- Joins the top of a moving mist duct to the formed ABS pan that it feeds.
- Datum: the pan's underside, z = 0, on the duct's axis.
- Duct: PVC pipe, 40 mm outside, 36 mm bore, coming up from below.
- Pan: 36 mm hole with a flat ring round it out to a radius of about 28 mm.
- Screw heads and a plug stand round it: stay within 35 mm of the axis and above z = −22.
- Load: the duct's 0.22 kg and the drag of a sliding seal at its foot; allow 20 N in all, either way.
- Condensed peroxide runs down through the joint.
- 120 a year.

Condensate has to cross this joint without meeting a ledge, so the bore is 36 mm, the same as the pan's hole and the pipe.

PVC lets the pipe be joined with solvent cement. The socket is 40.2 mm across and 14 mm deep, with a chamfered mouth, and the pipe stops against a shoulder. That gives π × 40 × 14 = 1,760 mm² of joint; 20 N loads it with 0.01 MPa.

A flange 56 mm across and 4 mm thick matches the pan's flat ring, for a bond about 10 mm wide. Below it the body is 48.2 mm across, with a 4 mm wall round the socket. Total height is 18 mm, inside the room given.

It is turned from bar in one chucking, parted off, and faced on the flange.

The part in CadQuery (millimetres):

```python
"""Head gland."""

import cadquery as cq

DUCT_D = 40
DUCT_WALL = 2
GLAND_D = 60
HEAD_GLAND_H, HEAD_GLAND_FLANGE = 18, 4


def turned(points):
    """A solid of revolution about z from (radius, z) corners."""
    return cq.Workplane("XZ").polyline(points).close().revolve(360, (0, 0, 0), (0, 1, 0))


DUCT_BORE = DUCT_D - 2 * DUCT_WALL

socket, r, low = DUCT_D / 2 + 0.1, GLAND_D / 2 - 2, -HEAD_GLAND_H

result = turned([
    (socket + 1, low),
    (socket + 4, low),
    (socket + 4, -HEAD_GLAND_FLANGE),
    (r, -HEAD_GLAND_FLANGE),
    (r, 0),
    (DUCT_BORE / 2, 0),
    (DUCT_BORE / 2, -HEAD_GLAND_FLANGE),
    (socket, -HEAD_GLAND_FLANGE),
    (socket, low + 1),
])
```
